- Front of a small control box on an outdoor machine. It carries a three-speed rotary switch and a push button, worked at night with gloves.
- Box: 80 x 120 with corners of 7.5 radius, a rubber seal round its rim, and M4 threads at (±32.5, ±52.5) from the middle.
- Rotary switch: fitted from behind, M10 bush 7 long. A square dial plate of 48, with a floor of 0.9, and a nut 2.5 high sit on the same bush in front.
- Push button: fitted from the front, 22 bush, head 30 across, nut behind.
- Rain is kept off, but damp and dew are not.
- 200 a year, with no tooling.

The switch sets the thickness. Its 7 mm bush must also take the dial plate and nut, which leaves 7 - 0.9 - 2.5 = 3.6 mm. I choose 3.04 mm, so the nut has all its thread, and the plate stays flat on the seal between four screws.

Aluminium 5052, laser-cut, has no edge that can rust in the dew. The outline repeats the box: 80 x 120 with 7.5 corners.

The switch goes 20 mm above the middle, in a 10.2 hole, and the button 30 mm below it, in a 22.3 hole. That leaves 11 mm between dial plate and button head, so a gloved thumb can press one without turning the other. The dial also stays clear of the upper screw heads. The screw holes are 4.5.

The model, in OpenSCAD:

```openscad
// Speed panel.

$fn = 96;

T30 = 3.04;
CLEAR_4 = 4.5;  // M4 clearance hole, ISO 273
SPEED_BOX = [80, 120];  // width, height
BOX_CORNER = 7.5;
PANEL_T = T30;
SPEED_SWITCH = [0, 20];
SPEED_BUTTON = [0, -30];
SIDES = [-1, 1];

module rounded(size, r) {
    offset(r = r)
        square([size[0] - 2 * r, size[1] - 2 * r], center = true);
}

// At the corners, which is all that this box has.
module panel_screws(size) {
    for (a = SIDES, b = SIDES)
        translate([a * (size[0] / 2 - BOX_CORNER), b * (size[1] / 2 - BOX_CORNER)])
            circle(d = CLEAR_4);
}

module front_panel(size) {
    difference() {
        rounded(size, BOX_CORNER);
        panel_screws(size);
    }
}

linear_extrude(height = PANEL_T)
    difference() {
        front_panel(SPEED_BOX);
        translate(SPEED_SWITCH) circle(d = 10.2);
        translate(SPEED_BUTTON) circle(d = 22.3);
    }
```
